When M3 screws are tightened across a thin square tube, they pull its walls in. Design an insert that stops this. One goes into each end of a drone's arm.

The tube is 25 mm square outside with 1.2 mm walls. Measured from its end, two screws cross it one way at 6 and 28 mm, and two at right angles to them at 10.5 and 32.5 mm. At the body end only, 19 mm in and parallel to the first pair, a 2.9 mm thread-forming screw comes through one wall and must find something to bite in; it holds the arm during assembly.

Six motor leads of 2.8 mm have to pass along the tube beside the insert. It is pushed in by hand and must stop at the right depth by itself. It sees the screws' clamping force, and steady vibration. We build 600 drones a year with eight inserts each.

At 4,800 a year a mould pays, and it makes the crossing bosses in one piece. PA6-GF30 is stiff under the screws and still takes a thread-forming screw.

Each clamping screw gets its own boss, 6.6 mm across at the middle and 22.3 mm long. In the 22.6 mm bore that leaves 0.15 mm a side, so the insert slides in and the walls meet it almost at once. A web 1.6 mm thick joins the bosses and leaves the space on both sides to the leads.

The mould parts in the middle of the web. Bosses and holes have 1° of draft from there; the holes are 3.5 mm at the middle and wider outside. Two slides core the holes that lie across the mould's opening.

A fifth boss, at 19 mm, has a 2.1 mm pilot hole for the assembly screw. Ears 24.4 mm across stop on the tube's end and set the depth.

The model, in FreeCAD:

```python
"""Tube spacer. A web with a boss for each of the four screws of a tube's end, and one that the arm screw cuts into; its ears stop on that end, at x = 0"""

import math
import FreeCAD as App
import Part
from FreeCAD import Vector

TUBE = 25
TUBE_WALL = 1.2
DRAFT = 1  # of the moulded spacers
BOLT_END, BOLT_PITCH = 6, 22
BOLT_STAGGER = 4.5  # lets the upright and the cross screws pass each other
BOLT_STATIONS = [BOLT_END + k * BOLT_PITCH for k in range(2)]  # from either end of a tube
ARM_SCREW_IN, ARM_SCREW_PILOT = 19, 2.1  # from the tube's body end: a screw through one wall holds the arm during assembly
SPACER_SPAN, SPACER_BOSS, SPACER_HOLE, SPACER_WEB, SPACER_STOP = TUBE - 2 * TUBE_WALL - 0.3, 6.6, 3.5, 1.6, 1.5  # keeps the screws from crushing a tube


def spacer_pin(x, direction, hole=SPACER_HOLE):
    """Half of a screw's way through the spacer, from its middle out, with draft."""
    half = SPACER_SPAN / 2
    return Part.makeCone(hole / 2, hole / 2 + half * math.tan(math.radians(DRAFT)), half, Vector(x, 0, 0), direction)


half, taper = SPACER_SPAN / 2, SPACER_SPAN / 2 * math.tan(math.radians(DRAFT))
profile = [(0, -half), (SPACER_BOSS / 2 - taper - 0.4, -half), (SPACER_BOSS / 2 - taper, 0.4 - half), (SPACER_BOSS / 2, 0),
           (SPACER_BOSS / 2 - taper, half - 0.4), (SPACER_BOSS / 2 - taper - 0.4, half), (0, half)]
outline = Part.makePolygon([Vector(x, 0, z) for x, z in profile + profile[:1]])
upright = Part.Face(outline).revolve(Vector(0, 0, 0), Vector(0, 0, 1), 360)
cross = upright.rotated(Vector(0, 0, 0), Vector(1, 0, 0), 90)

stop_width, web_width = TUBE - 0.6, SPACER_SPAN - 4
stop = Part.makeBox(SPACER_STOP, stop_width, SPACER_WEB, Vector(-SPACER_STOP, -stop_width / 2, -SPACER_WEB / 2))
web = Part.makeBox(BOLT_STATIONS[-1] + BOLT_STAGGER, web_width, SPACER_WEB, Vector(0, -web_width / 2, -SPACER_WEB / 2))

bosses = [upright.translated(Vector(ARM_SCREW_IN, 0, 0))]
for a in BOLT_STATIONS:
    bosses.append(upright.translated(Vector(a, 0, 0)))
    bosses.append(cross.translated(Vector(a + BOLT_STAGGER, 0, 0)))
spacer = web.multiFuse([stop] + bosses).removeSplitter()

for side in (1, -1):
    spacer = spacer.cut(spacer_pin(ARM_SCREW_IN, Vector(0, 0, side), ARM_SCREW_PILOT))
    for a in BOLT_STATIONS:
        spacer = spacer.cut(spacer_pin(a, Vector(0, 0, side)))
        spacer = spacer.cut(spacer_pin(a + BOLT_STAGGER, Vector(0, side, 0)))

result = spacer
Part.show(result)
```
